This is the lower body of a rolling die, 300 a year. Heights start at its underside; x is the axle's direction.

The die holder takes 47.6 mm across, and a 4 x 10 mm dowel standing 3 mm out at +x, height 10, sets the angle. The axle is at 22.2. The wheel is 22.4 mm across and 19 wide, between 1 mm washers, with 0.2 mm of end play. Each washer has a 2.2 mm tang at y −8.5 reaching down to 4.7. Bearing cups, 12 mm across, lie at x 9.9 to 17.9 on both sides.

A cap with a 44.02 mm recess meets the body at 22.2; its rim comes down to 20.1. M3 x 25 screws go up into it at x ±15, y ±9.5. A 2 mm spring pin at 13.2, 14.8 must stand 3 mm up.

Rolling presses down with 4 kN and sideways with 1 kN, in overload 6.8 kN. Scale falls in, and oil is given by hand once a shift.

There are only 22 mm of height for wheel, bearings and floor. H13 suits that: it hardens in air and moves little. The body is turned, milled and drilled soft, hardened to 52 HRC, then ground on rim, nose, faces, pin hole and seats.

The split at the axle lets the wheel drop in, and the rolling force goes straight into the half seats. A 44 mm nose rises 2.2 mm above the shoulder at 20 and centres the cap.

The pocket is 21.2 by 28 mm and goes down to 5.7. A 12 mm hole through its floor lets scale out. The underside has a recess 26 mm across and 2 mm deep, which leaves 3.7 mm of floor, and 2.3 mm where the oil wells reach over it.

Two blind wells, 3.2 mm across, run down behind the washers and take their tangs with 0.4 mm to spare. They store next to no oil: the washers end 1 mm above the pocket's floor, so all but the lowest 1.4 mm runs out beside the tangs and away through the 12 mm hole. Each shift the oil can must feed the bearings themselves, through the slots in the washers' tops. Counterbores 3.5 mm deep sink the screw heads, so the die sits flat; two of them leave only 0.8 mm of steel under the wells. The dowel's hole is 3.985 mm, for a press fit.

The part in FreeCAD (millimetres):

```python
"""Die base."""

import FreeCAD as App
import Part
from FreeCAD import Vector

WHEEL_W = 19
BEARING_L = 8
CUP_GAP = 0.4  # between wheel and cup, so that a worn washer puts no thrust on the cup
WASHER_T = 1
TANG_L = 2
TANG_ROOM = 0.4
END_PLAY = 0.2
CAP_T = 10
EDGE = 0.2
NOSE_D = 44
NOSE_EDGE = 0.3
SEAT_D = 11.98
MOUTH_D = 11  # the cross bore outside the seats; its step is the cups' shoulder
ROOT_R = 0.5  # at the roots of the pocket and the underside's recess, against cracks
POCKET_W, POCKET_R = WHEEL_W + 2 * WASHER_T + END_PLAY, 3
SCREW_CLEAR, CBORE_D, CBORE_DEPTH = 3.4, 6.5, 3.5
SCREW_X = 30
DIE_SCREW_Y = 19
PIN_L = 10
PIN_HOLE, PIN_ROOM = 3.985, 1  # the dowel's press fit, and the room under it
DOWEL_D = 2
DOWEL_OUT = 3
DOWEL_AT = (13.2, -14.8)
POCKET_DEPTH = 16.5  # from the axle
WAY_D, WAY_Y = 3.2, 8.5  # an oil way runs down each side wall of the pocket, behind the washer
CHAMFER = 0.5
DIE_D, DIE_H = 47.6, 30  # turret die B: 30.2 high over the wheel's small land
DIE_AXLE_DOWN = 7.8
DIE_POCKET_L, RECESS_D, RECESS_DEPTH, DRAIN_D = 28, 26, 2, 12
DIE_PIN_Z = 10
DIE_PIN_OUT = 3
DOWEL_IN = PIN_L - DOWEL_OUT
CUP_AT = WHEEL_W / 2 + CUP_GAP
SEAT_L = 2 * (CUP_AT + BEARING_L)
WELL_DEPTH = POCKET_DEPTH + TANG_L / 2 + TANG_ROOM  # the wells are blind, with room under the washers' tangs
BASE_H = DIE_H - CAP_T
LOWER_AXLE_Z = DIE_H - DIE_AXLE_DOWN
LOWER_JOINT = App.Placement(Vector(0, 0, LOWER_AXLE_Z), App.Rotation(Vector(1, 0, 0), 180))


def rims(part, d, *heights):
    """The circular edges of diameter d at these heights."""
    return [e for e in part.Edges if isinstance(e.Curve, Part.Circle)
            and abs(2 * e.Curve.Radius - d) < 1e-3
            and any(abs(e.Curve.Center.z - z) < 1e-3 for z in heights)]


def body_rooms(length, way_depth):
    """What the base loses to the wheel: pocket, half seats, oil ways and dowel hole.

    Drawn upside down from the split at the axle, so y has the opposite sign until LOWER_JOINT turns it over.
    """
    pocket = Part.makeBox(POCKET_W, length, POCKET_DEPTH, Vector(-POCKET_W / 2, -length / 2, 0))
    pocket = pocket.makeFillet(POCKET_R, [e for e in pocket.Edges
                                          if abs(e.CenterOfMass.z - POCKET_DEPTH / 2) < 1e-3])
    pocket = pocket.makeFillet(ROOT_R, [e for e in pocket.Edges
                                        if e.CenterOfMass.z > POCKET_DEPTH - 1e-3])
    rooms = [
        Part.makeCylinder(SEAT_D / 2, SEAT_L, Vector(-SEAT_L / 2, 0, 0), Vector(1, 0, 0)),
        Part.makeCylinder(MOUTH_D / 2, 2 * NOSE_D, Vector(-NOSE_D, 0, 0), Vector(1, 0, 0)),
    ]
    for x in (-POCKET_W / 2, POCKET_W / 2):
        rooms.append(Part.makeCylinder(WAY_D / 2, way_depth, Vector(x, WAY_Y, 0)))
    rooms.append(Part.makeCylinder(DOWEL_D / 2, DOWEL_IN + PIN_ROOM, Vector(*DOWEL_AT, 0)))
    return pocket.multiFuse(rooms)


rooms = body_rooms(DIE_POCKET_L, WELL_DEPTH).transformed(LOWER_JOINT.toMatrix())

base = Part.makeCylinder(DIE_D / 2, BASE_H)
base = base.fuse(Part.makeCylinder(NOSE_D / 2, LOWER_AXLE_Z)).removeSplitter()
base = base.makeChamfer(CHAMFER, rims(base, DIE_D, 0))
base = base.makeChamfer(EDGE, rims(base, DIE_D, BASE_H))
base = base.makeChamfer(NOSE_EDGE, rims(base, NOSE_D, LOWER_AXLE_Z))
base = base.cut(rooms)

holes = [Part.makeCylinder(DRAIN_D / 2, DIE_H), Part.makeCylinder(RECESS_D / 2, RECESS_DEPTH)]
for x in (-SCREW_X / 2, SCREW_X / 2):
    for y in (-DIE_SCREW_Y / 2, DIE_SCREW_Y / 2):
        holes.append(Part.makeCylinder(SCREW_CLEAR / 2, DIE_H, Vector(x, y, 0)))
        holes.append(Part.makeCylinder(CBORE_D / 2, CBORE_DEPTH, Vector(x, y, 0)))
base = base.cut(holes).removeSplitter()
base = base.makeFillet(ROOT_R, rims(base, RECESS_D, RECESS_DEPTH))

pin_end = DIE_D / 2 - (PIN_L - DIE_PIN_OUT + PIN_ROOM)
base = base.cut(Part.makeCylinder(PIN_HOLE / 2, DIE_D, Vector(pin_end, 0, DIE_PIN_Z), Vector(1, 0, 0)))

result = base
Part.show(result)
```
